- Upright rod that keeps a safety plate level. The plate hangs under a lifting carriage and rises when it meets an obstacle.
- Datum: the plate's upper face, z up.
- The plate is 6 mm thick and is screwed to the rod's foot from below.
- Two plain plastic bushes in the carriage guide the rod: bore 20.1 mm, centred at z = 26 and 584. The upper one ends at z = 587.5.
- Travel: 20 mm upward. Above, a hood leaves room up to z = 680.
- Worst push: 40 N upward at the plate's far corner, 420 mm from the rod's axis.
- It must slide dry for years and never jam.
- It rides on an overhanging carriage, so weight matters.
- Required: 400 a year.

Jamming is the risk, and length is the cure. The bushes stand 558 mm apart, so 40 N × 420 mm = 16.8 Nm presses on each with only 30 N.

The rod is drawn 6061 bar, 20 mm across and 594 mm long, so its top stays 6.5 mm above the upper bush when the plate hangs at rest. Bending stress is 16.8 Nm / 785 mm³ = 21 MPa. The rod's bending lets the far corner give by about 2.8 mm, which the travel can spare. Aluminium keeps it to about 0.5 kg. It runs bare and dry in the plastic bushes, so its wear is to be tested.

The bar's drawn surface is the running surface, so only the ends are faced. The foot has an M8 thread 23 mm deep, nearly three diameters, as aluminium threads need more length than steel ones.

CAD program (CadQuery, mm):

```python
"""Plate guide."""

import cadquery as cq

BASE_Z, PLATE_T, TOP_Z = 912, 8, 1470
TOP_TOP = TOP_Z + PLATE_T
SAFETY_GAP = 20
SAFETY_Z = BASE_Z - SAFETY_GAP
GUIDE_D = 20
GUIDE_THREAD = 23
GUIDE_L = TOP_TOP + 8 - SAFETY_Z
COARSE = {3: 0.5, 4: 0.7, 5: 0.8, 6: 1, 8: 1.25, 10: 1.5, 12: 1.75}


def tapped(d, depth):
    """A blind tapped hole, going up from z = 0 into the bar, with the tap drill's run-on and point."""
    pitch = COARSE[d]
    core, floor = round(d - pitch, 1) / 2, depth + 3 * pitch
    return (
        cq.Workplane("XZ")
        .polyline([(0, 0), (d / 2, 0), (d / 2, depth), (core, depth), (core, floor), (0, floor + 0.6 * core)])
        .close()
        .revolve(360, (0, 0), (0, 1))
    )


d = GUIDE_D
length = GUIDE_L
thread = 8
depth = GUIDE_THREAD

bar = cq.Workplane("XY").circle(d / 2).extrude(length).cut(tapped(thread, depth))

result = bar
```
